This piece bolts a small robot arm to a bench and houses its power inlet. We need 400 a year. Heights are from the bench, angles from +x, and the arm's axis is the centre.

- Bench: M6 threads at 40 mm pitch; use the twelve round a 120 mm square. Footprint at most 170 mm square.
- Base motor: its 58.9 mm rim stands at 23.5 mm, with six M4 threads on a 47 mm circle from 0°.
- Clamp ring round the motor: 78 mm outside, underside at 25 mm, five M3 threads on a 71.4 mm circle at 30, 150, 210, 270 and 330°.
- Inlet board: 36 mm disc at 6.5 mm, M2 screws at x = ±15.2. Its underside is live within 23 × 33 mm. Its fuse is changed from below through a 38.5 mm cover, 1.5 mm thick, with M2 screws on a 32 mm circle at 22 and 202°.
- Two sockets at +y, together 25 mm wide and 11 mm long, underside at 14.5 mm.
- A 3.6 mm lead rises at 138°, 28 mm out.

The arm tips it with up to 61 N m.

Motor seat, ring seat and bench face have to stay true to each other under 61 N m, so I mill plate and pedestal foot from one piece of 6061-T6. The plate is 152 mm square and 9 mm thick. Its twelve bench holes are 6.6 mm with a 0.3 mm chamfer. A 10 mm M6 head has a bearing face of at least 9.4 mm, so it gets a rim of 1.1 mm to bear on; 8 mm holes would leave it only 0.4 mm, and it would sink in. Tighten these screws to 6 N m: each then pulls about 5 kN, which is up to 175 MPa under its head, just under two thirds of what 6061-T6 yields at. The foot is 78 mm across and rises to 25 mm, with a 4 mm fillet at its root.

At peak the hardest-pulled M4 takes about 4 × 61 / (6 × 0.047) = 865 N. The heads sit in deep counterbores from below, with 9 mm of metal under them. The ring's M3 screws come up the same way, so none of these heads shows from above.

The board lies in a 37 mm room. Under it a relief of 25 × 34 mm, 3 mm deep, keeps its live copper at least 0.4 mm off the metal. At its corners it runs out to the room's wall, and is rounded to 3.2 mm for a 6 mm end mill. A plain 24 × 34 mm pocket needs 6.5 mm corners to stay inside that wall, and at the board's rim up to 0.4 mm of metal would reach under the live field. A 20 mm hole leads to the fuse, and the cover's recess is 1.6 mm deep, so that it clears the bench. The sockets' pocket and the lead's 6 mm slot are open at the top, so an end mill reaches them and the wiring is laid in from above.

CAD program (build123d, mm):

```python
"""Base plate."""

import math
from collections import namedtuple
from types import SimpleNamespace as Sizes
from build123d import *

PLAY = 0.15  # clearance of a seat in which screws hold the piece, on the diameter
LEAD = 0.3
PITCH = {2: 0.4, 2.5: 0.45, 3: 0.5, 4: 0.7}
CLEAR = {2: 2.4, 2.5: 2.9, 3: 3.4, 4: 4.5, 6: 6.6}
COUNTERBORE = {2: 4.3, 2.5: 5, 3: 6, 4: 8}
CARRIER = 10
END_PLAY, SHIM = 0.15, 0.2  # beside each planet, and the spring-steel disc that keeps it off the aluminium
LOCK = Sizes(pitch=0.5, over=1, wall=1.2, notch=3, notch_depth=0.6)  # the ring that clamps the stack in a one-piece case; over: its thread above the ring gear's seat
ROTOR_BEARING = Sizes(name="6701", bore=12, outside=18, width=4, grams=3)
SHIELD_LIP = 1
WAVE = 0.5
BOARD_ROOM = 1.5  # under the driver board
BOARD_SCREW, BOARD_THICK = 2, 1.2
GUIDE = Sizes(relief=0.3, bore=10, spigot=1, edge=0.5)  # the still bush over the tube's end, and its hollow for the output's magnet
FRAME_60 = dict(frame="60", flange=40, cross=51, collar=44, seal=48, bolts=15, bolt=4, pin=6, module=0.5, sun_pilot=8.8, sun_knurl=8.5, spider_d=42, stator=58, turns=2.2, shield=1.8,
                rear=48, ledge=51.5, case_end=57.3, length=59, lid_wall=1.5, skirt=53, board=52, board_screws=23, phases=21, phase_hole=4, hatch=34, lid_screw=2.5, lid_screws=range(0, 360, 60), lid_screw_at=2.4, case_screw=3,
                idler=Sizes(name="6705", bore=25, outside=32, width=4, grams=7), stub_bore=21, cross_grams=27, liner=5.5,
                window=20, rim_socket=22.5, out_angle=30)  # the first socket's mouth lies at the board's rim, behind the window; the second faces the axis from that angle


def actuator(name, d, stack, sun, planet, shift, face, ring_d, rated, peak, grams, fast_face=None, split=False, **more):
    """One size of actuator: an inner-rotor motor and two planetary stages of like teeth in one ring gear. rated, peak: the motor's torque in N m; shift: modules added to the sun and taken off planet and ring;
    fast_face: of the first stage, where it is the narrower; split: a case in two pieces."""
    a = Sizes(name=name, d=d, stack=stack, sun=sun, planet=planet, ring=sun + 2 * planet, shift=shift, face=face, ring_d=ring_d, torques=(rated, peak), grams=grams, split=split, **more)
    a.stage = 1 + a.ring / sun
    a.ratio = a.stage**2
    a.rated, a.peak = (round(t * a.ratio * GEAR_EFFICIENCY, 1) for t in a.torques)
    a.orbit = a.module * (sun + planet) / 2
    a.sun_tip, a.planet_tip = a.module * (sun + 2 + 2 * shift), a.module * (planet + 2 - 2 * shift)
    a.faces = {"slow": face, "fast": fast_face or face}
    a.rollers = {"slow": CARRIER + face, "fast": a.spider + a.faces["fast"]}  # each is pressed flush with its carrier's front
    a.slow = CARRIER + SHIM + END_PLAY  # front of the slow planets
    a.mid = a.slow + face + END_PLAY  # front of the floating carrier
    a.fast = a.mid + a.spider + END_PLAY  # front of the fast planets
    a.wall = a.fast + a.faces["fast"] + END_PLAY + SHIM  # front of the front shield
    a.lock = a.wall + a.shield  # its back
    a.core = (a.lock + a.rear - stack) / 2  # front of the stator's stack
    a.front_bearing = a.wall + SHIELD_LIP
    a.rear_bearing = a.rear - ROTOR_BEARING.width - WAVE  # the wave washer lies behind it
    a.spigot = a.stator + 1  # the bore that takes rear shield and lid
    a.thread = ring_d + LOCK.over
    a.shield_bore = ring_d if split else a.thread - LOCK.pitch  # the ring gear passes through it
    a.lid_screw_depth = a.ledge + a.lid_screw_at
    a.floor = a.ledge - BOARD_ROOM  # of the rear shield, and the end of the rotor shaft
    a.tube = a.ledge + BOARD_THICK - GUIDE.relief  # the turning tube ends inside the board's bore
    return a


GEAR_EFFICIENCY = 0.92
LARGE = actuator("6010", 65, stack=17, gap=44, yoke=37, coils=54, sun=19, planet=44, shift=0.6, face=7, fast_face=3, spider=3, ring_d=57.5, rated=0.62, peak=1.5, grams=(143, 49), split=True, **FRAME_60)  # 44.0 : 1
BASE_LID = Sizes(extra=5, circle=23.5, screw=4, first=12, way=6)
J1_FACE = 87.5  # height of the output face of J1, the base motor
J1_CLOCK = 228
PLATE = Sizes(side=152, corner=15, thick=9, pitch=40, hole=6.6, edge=0.5)
PEDESTAL = Sizes(d=78, seam=25, top=38, fillet=4, room=37, floor=6.5, screws=35.7, screw=3)
INLET_BOARD = Sizes(d=36, relief=(25, 34, 3.2), under=3, screws=15.2, socket=(0, -5.5, 90), wires=11, pitch=3.9)  # fuse, stop switch and surge clamp, on the floor of the pedestal's room
INLET = Sizes(width=17, height=8, length=11, floor=14.5, way=16.2)  # the supply's socket at the back of the pedestal
STOP_SOCKET = Sizes(width=8, length=7, pitch=2)  # beside it, for the stop button's loop
FUSE_HATCH = Sizes(hole=20, d=38.5, thick=1.5, recess=1.6, screws=16, angle=22, screw=2)  # in the plate's underside
LEAD_WAY = Sizes(angle=J1_CLOCK - 90, floor=16, end=30.5)  # from J1's window into the pedestal's room
Z = Vector(0, 0, 1)
Bore = namedtuple("Bore", "kind at along d depth thread sink", defaults=(0, 0))  # kind: drill, flat (a counterbore), ream or tap


def polar(r, angle, z=0):
    return Vector(r * math.cos(math.radians(angle)), r * math.sin(math.radians(angle)), z)


def around(count, first=0):
    return [first + 360 * k / count for k in range(count)]


def tapped(at, along, m, thread, through=False):
    """A tapped hole; a blind one is drilled two pitches deeper than its thread."""
    return Bore("tap", Vector(at), Vector(along), m, thread + (1 if through else 2 * PITCH[m]), thread + through)


def plain(at, along, d, depth, kind="drill", sink=0):
    return Bore(kind, Vector(at), Vector(along), d, depth, 0, sink)


def cutter(h):
    """What the tools take out of a hole."""
    r, core = h.d / 2, (h.d - PITCH[h.d] if h.kind == "tap" else h.d) / 2
    mouth = [(0, -0.6), (h.sink / 2, -0.6), (h.sink / 2, 0), (r, h.sink / 2 - r)] if h.sink else [(0, -0.6), (r, -0.6)]
    wall = [(r, h.thread), (core, h.thread), (core, h.depth)] if 0 < h.thread < h.depth else [(r, h.depth)]
    tip = (0, h.depth + (0 if h.kind == "flat" else 0.6 * core))
    outline = Face(Wire.make_polygon([(x, 0, z) for x, z in (*mouth, *wall, tip)]))
    return Solid.revolve(outline, 360, Axis.Z).moved(Plane(h.at, z_dir=h.along).location)


def drill(holes):
    for kind in ("flat", "drill", "ream", "tap"):
        if some := [cutter(h) for h in holes if h.kind == kind]:
            add(some, mode=Mode.SUBTRACT)


def chamfered(corners):
    """A half section from its corners (r, z) or (r, z, chamfer)."""
    points = []
    for before, (r, z, *size), after in zip(corners[-1:] + corners, corners, corners[1:] + corners[:1]):
        for other in (before, after) if size else ():
            f = size[0] / math.dist(other[:2], (r, z))
            points.append((r + (other[0] - r) * f, z + (other[1] - z) * f))
        points += [] if size else [(r, z)]
    return points


def turn(section, mode=Mode.ADD, axis=Axis.Z):
    """Revolves a half section of (r, along) points about Z or X."""
    points = [(r, 0, s) if axis == Axis.Z else (s, r, 0) for r, s in section]
    revolve(Face(Wire.make_polygon(points)), axis, mode=mode)


def rod(d, start, end):
    start, end = Vector(start), Vector(end)
    return Solid.make_cylinder(d / 2, (end - start).length, Plane(start, z_dir=end - start))


def led_seat(d, floor, out, depth):
    """A round seat, from its floor out to a mouth with a lead-in."""
    r = d / 2
    outline = Face(Wire.make_polygon([(x, 0, z) for x, z in ((0, 0), (r, 0), (r, depth - LEAD), (r + LEAD + 0.3, depth + 0.3), (0, depth + 0.3))]))
    return Solid.revolve(outline, 360, Axis.Z).moved(Plane(Vector(floor), z_dir=out).location)


def shaft(d, z0, z1, y=0):
    return rod(d, (0, y, z0), (0, y, z1))


def bench_holes():
    steps = [PLATE.pitch * (k - 1.5) for k in range(4)]
    return [plain((x, y, PLATE.thick), -Z, PLATE.hole, PLATE.thick + 1, sink=PLATE.hole + 0.6) for x in steps for y in steps if steps[-1] in (abs(x), abs(y))]


BASE_SEAT = J1_FACE - LARGE.length - BASE_LID.extra  # where J1's lid stands in the pedestal
BASE_SCREWS = [polar(BASE_LID.circle, J1_CLOCK + t) for t in around(6, BASE_LID.first)]
RING_SCREWS = [polar(PEDESTAL.screws, t) for t in around(6, 90)[1:]]  # none at 90°, where the clamp ring is slit
INLET_SCREWS = [polar(INLET_BOARD.screws, t) for t in around(2)]
HATCH_SCREWS = [polar(FUSE_HATCH.screws, t) for t in around(2, FUSE_HATCH.angle)]
INLET_FRONT = PEDESTAL.d / 2 - 1
BASE_GRIP = 9  # metal under the heads of the M4 screws


def base_holes():
    # Screws come up from below into J1's lid and into the pedestal ring
    sets = [(p, BASE_LID.screw, BASE_SEAT) for p in BASE_SCREWS] + [(p, PEDESTAL.screw, PEDESTAL.seam) for p in RING_SCREWS]
    threads = [tapped(p, Z, BOARD_SCREW, PEDESTAL.floor, True) for p in INLET_SCREWS] + [tapped(p + Z * FUSE_HATCH.recess, Z, FUSE_HATCH.screw, PEDESTAL.floor - FUSE_HATCH.recess, True) for p in HATCH_SCREWS]
    return [h for p, m, top in sets for h in (plain(p, Z, COUNTERBORE[m] - 0.5 * (m == 4), (top - BASE_GRIP) if m == 4 else PLATE.thick - 2, "flat"), plain(p, Z, CLEAR[m], top + 1))] + threads


def inlet_way():
    """The sockets' pocket, and the way from it to the room under J1."""
    with BuildSketch(mode=Mode.PRIVATE) as plan:
        with Locations((0, INLET_FRONT - INLET.length - 2.5)):
            RectangleRounded(INLET.width + STOP_SOCKET.width, 30, 2.2, align=(Align.CENTER, Align.MIN))
        Rectangle(INLET.way, PEDESTAL.d / 2, align=(Align.CENTER, Align.MIN))
    return plan.sketch


def lead_way():
    with BuildSketch(mode=Mode.PRIVATE) as plan, Locations(polar(LEAD_WAY.end - 10, LEAD_WAY.angle)):
        SlotOverall(20, BASE_LID.way, rotation=LEAD_WAY.angle)
    return plan.sketch


with BuildPart() as plate:
    with BuildSketch():
        RectangleRounded(PLATE.side, PLATE.side, PLATE.corner)
    extrude(amount=PLATE.thick)
    chamfer(plate.edges().group_by(Axis.Z)[-1], PLATE.edge)
    turn(chamfered([(0, PLATE.thick), (PEDESTAL.d / 2, PLATE.thick), (PEDESTAL.d / 2, PEDESTAL.seam, LEAD), (0, PEDESTAL.seam)]))
    fillet([e for e in plate.edges().filter_by(GeomType.CIRCLE) if abs(e.radius - PEDESTAL.d / 2) < 0.01 and abs(e.arc_center.Z - PLATE.thick) < 0.01], PEDESTAL.fillet)
    add([led_seat(LARGE.spigot, Z * BASE_SEAT, Z, PEDESTAL.seam - BASE_SEAT), shaft(PEDESTAL.room, PEDESTAL.floor, PEDESTAL.top)], mode=Mode.SUBTRACT)
    with BuildSketch(Plane.XY.offset(PEDESTAL.floor)) as relief:  # it runs out to the room's wall, clear of the board's live field
        Rectangle(*INLET_BOARD.relief[:2])
        Circle(PEDESTAL.room / 2, mode=Mode.INTERSECT)
        fillet(relief.vertices(), INLET_BOARD.relief[2])
    extrude(amount=-INLET_BOARD.under, mode=Mode.SUBTRACT)
    extrude(Plane.XY.offset(INLET.floor) * inlet_way(), amount=PEDESTAL.seam, mode=Mode.SUBTRACT)
    extrude(Plane.XY.offset(LEAD_WAY.floor) * lead_way(), amount=PEDESTAL.seam, mode=Mode.SUBTRACT)
    add([shaft(FUSE_HATCH.d + 2 * PLAY, -1, FUSE_HATCH.recess), shaft(FUSE_HATCH.hole, 0, PEDESTAL.floor)], mode=Mode.SUBTRACT)
    drill(bench_holes() + base_holes())

result = plate.part
```
